- Hollow motor shaft of a robot joint. It drives the gear's wave generator at up to 2,130 rpm.
- z runs backward from the front bearing's front face. Seats, as bores of the neighbours:
  - wave generator: 49, z -36 to -8
  - lip seal running on the shaft: 50, z -7 to -2
  - ball bearings: 50, z 0 to 7 and 50 to 57
  - magnet rotor: 53, z 12 to 42, bonded, fitted from the front
  - brake hub: 49, z 61 to 84
  - encoder ring: 49.08, from z 84
- A circuit board begins at z 89.
- A slowly turning sleeve, 35 across, passes through. A 35 x 42 x 4 seal at the shaft's front runs on it.
- Torque 20 Nm at most; rearward thrust 830 N, to be taken by the front bearing.
- 24 a year.

Torque hardly matters here: 20 Nm raises under 2 MPa even where the wall is thinnest. The seats and the 40 mm bore, which clears the sleeve by 2.5, set the shape.

The steps rise from both ends to a 57 mm collar behind the rotor. The rotor slides on from the front until it meets that collar. The wave generator and brake hub are shrunk on with 0.04 of interference, and the bearings sit with 0.01.

The step to the rotor's seat backs the front bearing. Before the bearing, a groove 1.52 wide and 0.5 deep takes a snap ring, which passes on the rearward thrust. On about π x 50 x 0.5 = 79 mm² that is 11 MPa. A 42 mm recess at the front holds the sleeve's seal.

The shaft is 123 long and ends 2 mm before the board. It is turned from hollow 42CrMo4 bar, then hardened and ground for the lip seal and the fits.

The model, in build123d:

```python
"""Rotor shaft 58. Here z runs backward from the joint's output face: the front bearing's front face lies at z = 128."""

import math
from dataclasses import dataclass
from build123d import *

def sin(angle):
    return math.sin(math.radians(angle))


def cos(angle):
    return math.cos(math.radians(angle))


def around(diameter, count, start=0.0):
    """Spots evenly spaced on a bolt circle."""
    return [(diameter / 2 * cos(start + 360 * k / count), diameter / 2 * sin(start + 360 * k / count)) for k in range(count)]


LEAD = 0.5  # lead-in chamfer
CLOSE = 0.02
SLIP = 0.04
PRESS, SHRINK = 0.02, 0.04  # interference: dowels, hubs on the rotor shaft
BALL_WIDTH = 7
END_TURNS = 6
WAVE_HEIGHT = 2
SNAP_RING, SNAP_GROOVE, SNAP_LAND = (2.3, 1.5), 0.5, 1.5  # lugless rings at the fixed bearing: wide, thick; they are picked to 0.02 of play
SLEEVE_WALL = 1
POLE_WIDTH = 1.5
ENCODER_CHIP = 0.9
ENCODER_GAP = 0.5
OUTPUT_RING = 3
SPACER_HEIGHT = 6
BOARD_THICK = 1.6
BRIDGE_LEGS = 8
GEAR_EFFICIENCY = 0.8
MOTOR_OVERLOAD = 2.2


@dataclass(eq=False)
class Drive:
    """One size of cartridge. Its z runs backward from the output face; widths across are diameters."""
    size: int  # of the strain wave set
    ratio: int
    average: int  # Nm that the gear bears without end
    peak: int  # and in starting and stopping
    watts: int
    motor_torque: float
    brake_torque: float
    outside: int  # output bearing and gear housing
    circle: int  # main bolt circle
    bolt: int
    count: int
    sensor: tuple  # across, thick
    window: tuple  # between the sensor's spokes: inner radius, a spoke's length and width, corner radius
    bearing: tuple  # bore, raceway, wide
    hub: tuple  # bolt circle, count
    gear: tuple  # across, long, circular spline's width, cup
    boss: tuple  # of the flexspline: across, bolt circle, screw
    sleeve: tuple  # outside, then its seal's outside and width
    shaft: tuple  # journal, bore, ball bearing's outside, encoder ring's bore
    shaft_seal: tuple  # outside, wide
    seal: tuple  # outside, wide
    flanges: tuple  # thickness: front flange, motor housing, seat in the casting, driven link
    motor: tuple  # housing, stator, rotor, stator's length
    brake: tuple  # across, wide, screw
    board: tuple  # across, hole, pole pairs of its encoder rings
    cord: float  # of the O-rings round the gear's grease
    lengths: dict  # of its screws and dowels
    grams: dict

    def __post_init__(self):
        self.rated = min(round(self.motor_torque * self.ratio * GEAR_EFFICIENCY), self.average)
        self.utmost = min(round(MOTOR_OVERLOAD * self.motor_torque * self.ratio * GEAR_EFFICIENCY), self.peak)
        self.cavity = max(self.gear[3], self.bearing[1]) + 2  # clears the cup and the inner ring
        self.pilot = self.cavity + 2 * self.cord + 1  # of the gear housing in the output bearing
        self.track = 2 * self.board[2] * POLE_WIDTH / math.pi  # the encoders' outer track
        self.encoder = round(self.track + 3)
        self.spokes = 2 * self.count  # one on each side of every link screw
        self.z_recess = self.bolt + 1
        self.z_bearing = self.sensor[1] + 1
        self.z_housing = self.z_bearing + self.bearing[2]
        self.z_hub = self.z_housing + 3
        self.z_flange = self.z_housing + 1 + self.gear[1]
        self.z_spline = self.z_flange - self.gear[2]
        self.z_shaft = self.z_spline - 4
        self.z_motor = self.z_flange + self.flanges[0]
        self.z_seat = self.z_motor + self.flanges[1]
        self.z_heads = self.z_seat - 1 - self.lengths["tie"]
        self.z_front_ball = self.z_flange + 2 + self.shaft_seal[1]
        self.z_boss = self.z_front_ball + BALL_WIDTH + SNAP_RING[1] + SNAP_LAND
        self.z_stator = self.z_front_ball + BALL_WIDTH + 1
        self.z_rear_ball = self.z_stator + self.motor[3] + 2
        self.z_lead = self.z_rear_ball - 4
        self.z_spring = self.z_rear_ball + BALL_WIDTH
        self.z_brake = self.z_spring + WAVE_HEIGHT + 2
        self.z_spacer = self.z_brake + self.brake[1]
        self.z_board = self.z_spacer + SPACER_HEIGHT
        self.z_bridge = self.z_board + BOARD_THICK
        self.z_sleeve_end = self.z_bridge + ENCODER_CHIP + ENCODER_GAP + OUTPUT_RING
        self.z_grommet = self.z_bridge + BRIDGE_LEGS
        self.spots = around(self.circle, self.count)
        self.tie_spots = self.spots[::self.count // 4]
        self.mount_spots = [spot for spot in self.spots if spot not in self.tie_spots]
        self.dowel_spot, *self.link_spots = around(self.circle, self.count, 180 + 180 / self.count)
        self.eye_spot = (SLEEVE_WALL + 1 - self.sleeve[0] / 2, 0)
        self.hub_spots = around(*self.hub, 180 / self.hub[1])
        self.boss_spots = around(self.boss[1], 8)
        self.brake_spots = around(self.brake[0] - 2 * self.brake[2] - 2, 4)
        self.board_spots = around(self.board[0] - 8, 4, 45)


LARGE = Drive(size=58, ratio=160, average=1570, peak=2390, watts=2000, motor_torque=9, brake_torque=10, outside=200, circle=175, bolt=8, count=16,
              sensor=(196, 18), window=(66, 10, 2.6, 3.5), bearing=(90, 146, 25), hub=(112, 12), gear=(195, 76, 25, 147), boss=(96, 66, 12),
              sleeve=(35, 42, 4), shaft=(50, 40, 65, 49), shaft_seal=(60, 5), seal=(215, 7), flanges=(8, 10, 20, 14),
              motor=(156, 146, 96, 40), brake=(120, 22, 4), board=(92, 43, 64), cord=1.5,
              lengths=dict(mount=130, tie=110, hub=25, boss=30, link=30, brake=25, dowel=16),
              grams=dict(inner=1900, outer=2500, flex=900, spline=2300, wave=1500, stator=2600, rotor=950, brake=1400, disc=250, ring=30, shim=6))


def chamfered(outline):
    """The corners of an outline; a third number at a corner is its chamfer."""
    points = []
    for k, (r, z, *size) in enumerate(outline):
        neighbours = [Vector(outline[i % len(outline)][:2]) - Vector(r, z) for i in (k - 1, k + 1)]
        points += [(r + way.X / way.length * size[0], z + way.Y / way.length * size[0]) for way in neighbours] if size else [(r, z)]
    return points


def half_section(outline, face=Plane.XY):
    """The sketch of a round piece: (radius, z) about a face's normal."""
    with BuildSketch(Plane(face.origin, face.x_dir, -face.y_dir)) as sketch:
        Polygon(*chamfered(outline), align=None)
    return sketch.sketch


def turn(outline, face=Plane.XY, mode=Mode.ADD):
    revolve(half_section(outline, face), Axis(face.origin, face.z_dir), mode=mode)


def stack_ends(d):
    """Where the stator's laminations begin and end."""
    return d.z_stator + END_TURNS - 2, d.z_stator + d.motor[3] - END_TURNS


def snap_grooves(d):
    """Mouth, root, start and end of the grooves at the fixed bearing: in the front flange behind it, and in the shaft before it."""
    wide, back = SNAP_RING[1] + CLOSE, d.z_front_ball + BALL_WIDTH
    return [(d.shaft[2], d.shaft[2] + 2 * SNAP_GROOVE, back, back + wide), (d.shaft[0], d.shaft[0] - 2 * SNAP_GROOVE, d.z_front_ball - wide, d.z_front_ball)]


def snap_section(groove, play=0.0):
    mouth, root, start, end = groove
    edge = root / 2 + math.copysign(SNAP_RING[0], mouth - root)
    return [(root / 2, start + play / 2), (edge, start + play / 2), (edge, end - play / 2), (root / 2, end - play / 2)]


def rotor_shaft_seats(d):
    """Diameter, start and end of each step: wave generator, seal and bearing, rotor, its collar, spacer, bearing, brake and encoder.
    In drive sizes whose encoder ring has a smaller bore, that ring has a step of its own; this shaft has none."""
    journal, collar = d.shaft[0], stack_ends(d)[1]
    steps = [d.z_shaft, d.z_flange - 1, d.z_front_ball + BALL_WIDTH, collar, collar + 3, d.z_rear_ball, d.z_brake, d.z_spacer + 4]
    sizes = [journal - 1 + SHRINK, journal + PRESS / 2, journal + 3 - SLIP, journal + 7, journal + 3, journal + PRESS / 2, journal - 1 + SHRINK]
    if d.shaft[3] < journal - 1:
        steps.insert(-1, d.z_spacer)
        sizes.append(d.shaft[3] - SLIP)
    return list(zip(sizes, steps, steps[1:]))


def rotor_shaft_outline(d, seats, stock=0):
    """Both journals have a tapered lead-in, and so has the brake's seat where the encoder ring has a step of its own; the front of the bore holds the seal that runs on the cable sleeve."""
    seal, floor = (d.sleeve[1] - stock) / 2, d.z_shaft + d.sleeve[2]
    outline = [(d.shaft[1] / 2, floor), (seal, floor, LEAD), (seal, d.z_shaft, 0.3)]
    for k, (size, start, end) in enumerate(seats):
        outline += [(size / 2, start, LEAD) if k in (0, 2, 3, 4) else (size / 2, start + (k == 1)),
                    (size / 2, end, LEAD if k < 7 else 0.3) if k in (2, 3, 4, len(seats) - 1) else (size / 2, end - {5: 1, 6: 3}.get(k, 0))]
    return outline + [(d.shaft[1] / 2, seats[-1][2], 0.3)]


d = LARGE

with BuildPart() as shaft:
    turn(rotor_shaft_outline(d, rotor_shaft_seats(d)))
    turn(snap_section(snap_grooves(d)[1]), mode=Mode.SUBTRACT)

result = shaft.part
```
